Inside a robot's elbow, two motor leads end in plugs that must be held for the main harness. Design the holder.

Datum: the motor's mounting wall and the motor's axis. The wall has two M3 threads 33 mm to the side of the axis, one 11 mm below it and one 7.5 mm above. The motor's flank is 20 mm from the axis and the cover 49 mm. The space for the holder runs 75 mm back from the wall, from 28 mm below the axis to 18 above; the plugs, up to 83 mm from the wall, and their mates may stand out behind it.

The plugs snap into a 2 mm panel. The power plug's body is 9.4 × 13.6 mm, the encoder plug's 6.9 × 12.9 mm. They face rearward, about 65 mm behind the wall, where the harness mates. The leads, about 6 and 4 mm thick, need tying before the plugs so that no pull reaches the crimps. A screwdriver can come only from the rear. 4,000 a year, indoors.

The plugs ask for a 2 mm panel, so the whole holder is 2 mm galvanised sheet, cut by laser and bent twice. At this volume that needs no stamping tool.

It is a channel, 66 mm long and 38 mm wide. One leg lies on the wall, the other holds the plugs, and the web runs 1.5 mm off the motor's flank. Both legs point toward the cover and end 6 mm short of it.

The rear leg would block the screwdriver. I therefore place each plug's window in line with a screw: the bracket is screwed on first, through the empty windows, and the plugs snap in afterwards. The windows have 0.3 mm of play.

Two pairs of 5 × 2 mm slots in the web, 30 mm from the wall, take a tie for each lead. Corners are R2 and the part is tumbled, so that edges don't cut the leads.

The part in FreeCAD (millimetres):

```python
"""Connector bracket. A channel beside motor 4: one leg is screwed on, the other holds the plugs toward the robot's harness, and the leads are tied to the web.
x runs toward the cover, with the motor's axis at x = 70; y runs down from that axis, and z from the wall to the rear. BRACKET_Y counts along x, BRACKET_Z upward from the axis."""

import FreeCAD as App
import Part
from FreeCAD import Vector

CLEAR = {2.5: 2.9, 3: 3.4, 4: 4.5}
POWER_PLUG, ENCODER_PLUG = (9.4, 13.6, 24, 4.2), (12.9, 6.9, 17, 3)
PLUG_PLAY = 0.3
SHEET_T, BEND_R = 2, 2
BRACKET_Y, BRACKET_Z, BRACKET_L, BRACKET_CORNER = (91.5, 113), (-24, 14), 66, 2  # 6 inside the elbow's cover
BRACKET_PLUGS = [(104.5, -13, 0), (103, 4, 90)]  # power and encoder: x, height over the motor's axis, turn
BRACKET_SCREWS = [(103, 11), (103, -7.5)]  # the driver passes through the plugs' windows
TIE_SLOT, TIE_BRIDGE, TIE_AT = (5, 2), 8, 30


def bracket_windows():
    """Middle and size of each plug's window."""
    return [(y, -z, *[size + PLUG_PLAY for size in (plug[1::-1] if turn else plug[:2])]) for (y, z, turn), plug in zip(BRACKET_PLUGS, (POWER_PLUG, ENCODER_PLUG))]


def bracket_tie_slots():
    return [(side * TIE_BRIDGE / 2 - z, TIE_AT) for _, z, _ in BRACKET_PLUGS for side in (-1, 1)]


def bend_edges(shape, x):
    """The channel's full-width edges at x."""
    return [e for e in shape.Edges if abs(e.Length - (z1 - z0)) < 0.01 and abs(e.CenterOfMass.x - x) < 0.01]


(x0, x1), (z0, z1), outer, t = BRACKET_Y, BRACKET_Z, BEND_R + SHEET_T, SHEET_T
bracket = Part.makeBox(x1 - x0, z1 - z0, BRACKET_L, Vector(x0, -z1, 0))
bracket = bracket.cut(Part.makeBox(x1 - x0, z1 - z0 + 2, BRACKET_L - 2 * t, Vector(x0 + t, -z1 - 1, t)))
bracket = bracket.makeFillet(BEND_R, bend_edges(bracket, x0 + t))
bracket = bracket.makeFillet(outer, bend_edges(bracket, x0))
bracket = bracket.makeFillet(BRACKET_CORNER, [e for e in bracket.Edges if abs(e.Length - t) < 0.01])

cutters = [Part.makeCylinder(CLEAR[3] / 2, t, Vector(x, y, 0)) for x, y in BRACKET_SCREWS]
for x, y, width, height in bracket_windows():
    cutters.append(Part.makeBox(width, height, t, Vector(x - width / 2, y - height / 2, BRACKET_L - t)))
for y, z in bracket_tie_slots():
    length, width = TIE_SLOT
    cutters.append(Part.makeBox(t, width, length, Vector(x0, y - width / 2, z - length / 2)))

result = bracket.cut(cutters)
Part.show(result)
```
